The gripper of an outdoor robot has its motor and lead screw in an aluminium box that is open on top. A lid has to close it and carry a small camera housing.

Positions are from the middle of the box's rear edge, in mm:
- The box is 68 wide and 76 long, with walls 3 thick at the sides and 4 at the ends. Its rear corners are rounded at 3.
- Four M2.5 threads in the box: 30 to each side, at 3.8 and 72.2 forward.
- The camera housing stands on the lid. Two M2.5 × 8 screws come down through its foot, with 5 mm of it under their heads, 16 to each side and 48 forward.
- The camera's cable passes on the centre line, 18 forward, in an insulating bush 5 across and 3 long.
- The joint is closed with flange sealant, for IP67. The camera's screws go in with thread lock, which also seals their threads where they pass through the lid, and the cable's hole is potted.
- Hands and cables brush against the lid, and the camera takes knocks.
- 150 a year.

A flat plate is enough here, so the thickness is the main choice. The camera's screws reach 3 mm past its foot. At 3 mm the lid gives them their full length of thread without nuts inside, and no screw tip reaches the mechanism. The cable's bush also fits flush.

The lid follows the box's outline, 68 × 76 mm with the same rounded rear corners, so no edge overhangs to catch. A 1 mm chamfer round the top takes off the sharp edge for hands and cables.

The four outer holes are 2.9 mm clearance holes for M2.5. They lie over the corners, where the box has metal for threads. Flat on flat with sealant between needs no groove in the 3 mm walls.

It is milled from 6061 plate, the same alloy family as a typical aluminium box, so both expand alike and the sealant is not sheared by heat.

CAD program (FreeCAD, mm):

```python
"""Gripper lid."""

import FreeCAD as App
import Part
from FreeCAD import Vector

WIRE_HOLE = 5
GRIP_HALF = 34
GRIP_LID = 3
GRIP_BODY = 76
GRIP_LID_SCREWS = [(x, -f) for x in (-30, 30) for f in (3.8, GRIP_BODY - 3.8)]
WRIST_CAMERA_SCREWS = ((-16, -48), (16, -48))
WRIST_CAMERA_WAY = (0, -18)
CLEAR = {2: 2.4, 2.5: 2.9, 3: 3.4, 4: 4.5, 5: 5.5, 6: 6.6}  # ISO 273 medium


def holes(shape, points, d, z0, z1):
    return shape.cut([Part.makeCylinder(d / 2, z1 - z0, Vector(x, y, z0)) for x, y in points])


def make_gripper_lid():
    lid = Part.makeBox(2 * GRIP_HALF, GRIP_BODY, GRIP_LID, Vector(-GRIP_HALF, -GRIP_BODY, 0))
    corners = [e for e in lid.Edges
               if abs(e.CenterOfMass.z - GRIP_LID / 2) < 0.01 and abs(e.CenterOfMass.y) < 0.01]
    lid = lid.makeFillet(3, corners)
    lid = lid.makeChamfer(1, [e for e in lid.Edges if e.CenterOfMass.z > GRIP_LID - 0.01])
    lid = holes(lid, GRIP_LID_SCREWS, CLEAR[2.5], 0, GRIP_LID)
    lid = holes(lid, WRIST_CAMERA_SCREWS, 2.5, 0, GRIP_LID)
    lid = holes(lid, [WRIST_CAMERA_WAY], WIRE_HOLE, 0, GRIP_LID)
    return lid


result = make_gripper_lid()
Part.show(result)
```
